We need the floor that ties a tracked robot's side plates together and carries its electrics; 12 a year. Coordinates in mm: x across from the middle, y rearward, z up from the ground.

- Side plates: inner faces x ±117.5. M4 threads at y −125, −35, 75, 185, z 103; M5 wheel screws pass at y 6 and 42, z 99.5.
- Cover's nose: y −172.5. Rear panel: y 208.
- Motors below reach z 85.
- Light bracket, against z 86: M4 at x ±56 and ±104, y −153. It takes 100 N rearward, 36 below. Its flanges reach out to x ±117.3 and back to y −144.
- Battery, 2.2 kg: M4 at x ±25, y −90 and 40.
- Boards, M3: centres (−56, 118), (56, 118), (76, −121); patterns 84 × 68, 78 × 55, 54 × 38.
- Converter, M4: x −79.5 and −24.5, y −115.
- Cable clips, M4: x ±102, y −60 and 10.
- M12 glands: (±15, 64), (−92, −104).

Grit is thrown up from below.

The floor must join two plates, shut out grit and stay flat over the motors, which end 1 mm below it. One sheet of 5052-H32, laser cut and bent, does this without welding, with silicone in its two bend reliefs.

I use 3 mm. The light bracket's 100 N gives 3.6 N m; on a strip 72 mm wide, less two screw holes, that is 3600 / 94 = 38 MPa.

The side flanges stand 24 mm high with their outer faces on the plates, so the M4 screws and the wheel screws clamp them directly. They run to the rear end, which closes the joint against dirt. A front flange closes the nose. The side flanges start at y −145, behind a 4 mm relief, so the bends do not tear into the full-width front strip. Each relief is a hole of 4 × 7 mm in the floor. The light bracket covers it from below but ends 1 mm behind it, where grit up to 2.4 mm would still get in between bend and plate. So both reliefs are filled from above with neutral-cure silicone, once the side plates and the bracket are on. The fill stands 8 mm high on the bracket, past the top of the 7 mm bend: flush with the floor, it would still let grit of 0.9 mm over it. It is renewed whenever the bracket or a side plate has been off.

Boards, strap, converter and clips use pressed-in standoffs and nuts, in holes of 4.2 and 5.4 mm. The standoffs sit flush below, over the motors; the nuts stand 2 mm proud, clear of them. The glands get plain 12.2 mm holes.

The model, in build123d:

```python
"""Tray."""

import math
from build123d import *

SIDES = {"left": 1, "right": -1}
CLEARANCE = {3: 3.4, 4: 4.5, 5: 5.5, 8: 8.5}
CLINCH_HOLE = {3: 4.2, 4: 5.4}
PLAY = 0.2  # between cut or bent pieces
PITCH = 12.7
LUG_HEIGHT = 7
TEETH = 18
PITCH_R = PITCH / 2 / math.sin(math.pi / TEETH)
SLAT_WEB = 2
RIB_H = 4.5
AXLE_Z = PITCH_R + LUG_HEIGHT + SLAT_WEB + RIB_H
IDLER_Y, DRIVE_Y, TOP_Y, TOP_Z = -144, 148, 24, 110
AXLES = {"idler": (IDLER_Y, AXLE_Z), "top wheel": (TOP_Y, TOP_Z), "drive": (DRIVE_Y, AXLE_Z)}
FLANGE_SCREWS = (210, 330)  # the top wheel's lower pair goes through the tray too
HULL_HALF = 125
NOSE_Y = -174
HULL_L = 400
BELLY_Z = 86
TAIL_Y = NOSE_Y + HULL_L
SKIN = 1.5
SHEET = 2
PLATE_T = 6
RECESS = 16  # the rear panel's outer face lies this far inside the tail
PLATE_X = HULL_HALF - SKIN  # outer face
PLATE_FRONT, PLATE_REAR = NOSE_Y + SKIN, TAIL_Y - RECESS - SHEET
TRAY_T, TRAY_R, TRAY_WALL, TRAY_SCREW_Z, TRAY_RELIEF = 3, 4, 24, 103, 4
TRAY_HALF = PLATE_X - PLATE_T
TRAY_FLANGE_Y, TRAY_SCREWS_Y = -145, (-125, -35, 75, 185)  # the side flanges begin over the light bracket, which covers their reliefs from below; silicone, 8 mm high, fills these
BATTERY = (151, 94, 65)
BATTERY_Y = -25
STRAP_PLAY = 2
STRAP_SCREWS = (50, 14)
CONTROL_AT = (-56, 118)
CONTROL_HOLES = (84, 68)
DRIVER_AT = (56, 118)
DRIVER_HOLES = (78, 55)
RADIO_AT = (76, -121)
RADIO_HOLES = (54, 38)
CONVERTER_AT = (-52, -115)
CONVERTER_HOLES = 55
MOTOR_GLAND, LAMP_GLAND, GLAND_HOLE = (15, 64), (-92, -104), 12.2  # the first is mirrored on the right
CLIP_X = 88
CLIPS_Y = (-60, 10)
CLIP_REACH = 14
LAMP_SCREW_Y = -153
LAMP_SCREWS_X = (56, 104)
HOUSING_PCD = 42


def panel(plane, corners, t):
    """Adds a flat of sheet under plane."""
    extrude(Face(Wire.make_polygon([plane.from_local_coords(c) for c in corners])), amount=t, dir=-plane.z_dir)


def fold(plane, a, b, angle, t, r, length, flare=0):
    """Adds a bend and a flange at the edge a-b of the flat under plane, which lies to the left of it. The flange widens by flare at each end.
    Returns the flange's outer plane: its origin is the middle of the far edge, which runs along x."""
    start, end, normal = plane.from_local_coords(a), plane.from_local_coords(b), plane.z_dir
    axis, half = Axis(start - normal * (r + t), end - start), (end - start).length / 2
    revolve(Face(Wire.make_polygon([start, end, end - normal * t, start - normal * t])), axis, angle)
    normal = normal.rotate(Axis((0, 0, 0), axis.direction), angle)
    root = (start + end) / 2 + (normal - plane.z_dir) * (r + t)
    flange = Plane(root + axis.direction.cross(normal) * length, axis.direction, normal)
    panel(flange, [(-half - flare, 0), (half + flare, 0), (half, length), (-half, length)], t)
    return flange


def grid(centre, size):
    """The four corners of a hole pattern."""
    return [(centre[0] + i * size[0] / 2, centre[1] + j * size[1] / 2) for i in (-1, 1) for j in (-1, 1)]


def polar(radius, count, start=0):
    return [(radius * math.cos(math.radians(a)), radius * math.sin(math.radians(a))) for a in (start + 360 * k / count for k in range(count))]


def at_angles(radius, angles):
    return [polar(radius, 1, angle)[0] for angle in angles]


def facing(origin, z_dir, x_dir=None):
    """A place whose z points along z_dir."""
    return Plane(origin=origin, x_dir=x_dir, z_dir=z_dir).location


def bolt_points(wheel, angles):
    """Holes of a wheel's housing, as (y, z)."""
    return [(AXLES[wheel][0] + y, AXLES[wheel][1] + z) for y, z in at_angles(HOUSING_PCD / 2, angles)]


STANDOFF_POINTS = grid(CONTROL_AT, CONTROL_HOLES) + grid(DRIVER_AT, DRIVER_HOLES) + grid(RADIO_AT, RADIO_HOLES)
STRAP_SPAN = BATTERY[1] + 2 * (STRAP_PLAY + SHEET)
STRAP_POINTS = grid((0, BATTERY_Y), (STRAP_SCREWS[0], STRAP_SPAN + 2 * STRAP_SCREWS[1]))
CONVERTER_POINTS = [(CONVERTER_AT[0] + k * CONVERTER_HOLES / 2, CONVERTER_AT[1]) for k in (-1, 1)]
CLIP_POINTS = [(s * (CLIP_X + CLIP_REACH), y) for s in SIDES.values() for y in CLIPS_Y]
LAMP_SCREW_POINTS = [(s * x, LAMP_SCREW_Y) for s in SIDES.values() for x in LAMP_SCREWS_X]
MOTOR_GLANDS = [(s * MOTOR_GLAND[0], MOTOR_GLAND[1]) for s in SIDES.values()]
TRAY_NUTS = STRAP_POINTS + CONVERTER_POINTS + CLIP_POINTS  # M4 clinch nuts


def on_plate(side, y, z):
    """On the outer face of a side plate: z points outward and x to the rear."""
    return facing((SIDES[side] * PLATE_X, y, z), (SIDES[side], 0, 0), (0, 1, 0))


def inboard(place, x, y, z):
    """A screw that goes in from the inboard side."""
    return place * Pos(x, y, z) * Rot(180, 0, 0)


TRAY_SCREWS = {side: [facing((s * (TRAY_HALF - TRAY_T), y, TRAY_SCREW_Z), (-s, 0, 0)) for y in TRAY_SCREWS_Y] for side, s in SIDES.items()}
FLANGE_SCREW_PLACES = {side: [inboard(on_plate(side, y, z), 0, 0, -PLATE_T - TRAY_T) for y, z in bolt_points("top wheel", FLANGE_SCREWS)] for side in SIDES}

under = Plane((0, 0, BELLY_Z), (0, 1, 0), (0, 0, -1))  # its x is the robot's y, its y the robot's x
bend = TRAY_T + TRAY_R
front, rear, wide, narrow = PLATE_FRONT + bend, PLATE_REAR - PLAY, TRAY_HALF - PLAY, TRAY_HALF - bend
half = [(front, wide), (TRAY_FLANGE_Y - TRAY_RELIEF, wide), (TRAY_FLANGE_Y - TRAY_RELIEF, narrow), (rear, narrow)]
with BuildPart() as tray:
    panel(under, [(y, -x) for y, x in half] + half[::-1], TRAY_T)
    fold(under, (front, wide), (front, -wide), 90, TRAY_T, TRAY_R, TRAY_WALL - bend)
    fold(under, (TRAY_FLANGE_Y, -narrow), (rear, -narrow), 90, TRAY_T, TRAY_R, TRAY_WALL - bend)
    fold(under, (rear, narrow), (TRAY_FLANGE_Y, narrow), 90, TRAY_T, TRAY_R, TRAY_WALL - bend)
    for places, d in ((TRAY_SCREWS, 4), (FLANGE_SCREW_PLACES, 5)):
        with Locations(*places["left"], *places["right"]):
            Hole(CLEARANCE[d] / 2, 2 * TRAY_T)
    with BuildSketch(Plane.XY.offset(BELLY_Z)):
        for points, d in ((STANDOFF_POINTS, CLINCH_HOLE[3]), (TRAY_NUTS, CLINCH_HOLE[4]), (LAMP_SCREW_POINTS, CLEARANCE[4]), ([*MOTOR_GLANDS, LAMP_GLAND], GLAND_HOLE)):
            with Locations(*points):
                Circle(d / 2)
    extrude(amount=TRAY_T, mode=Mode.SUBTRACT)

result = tray.part
```
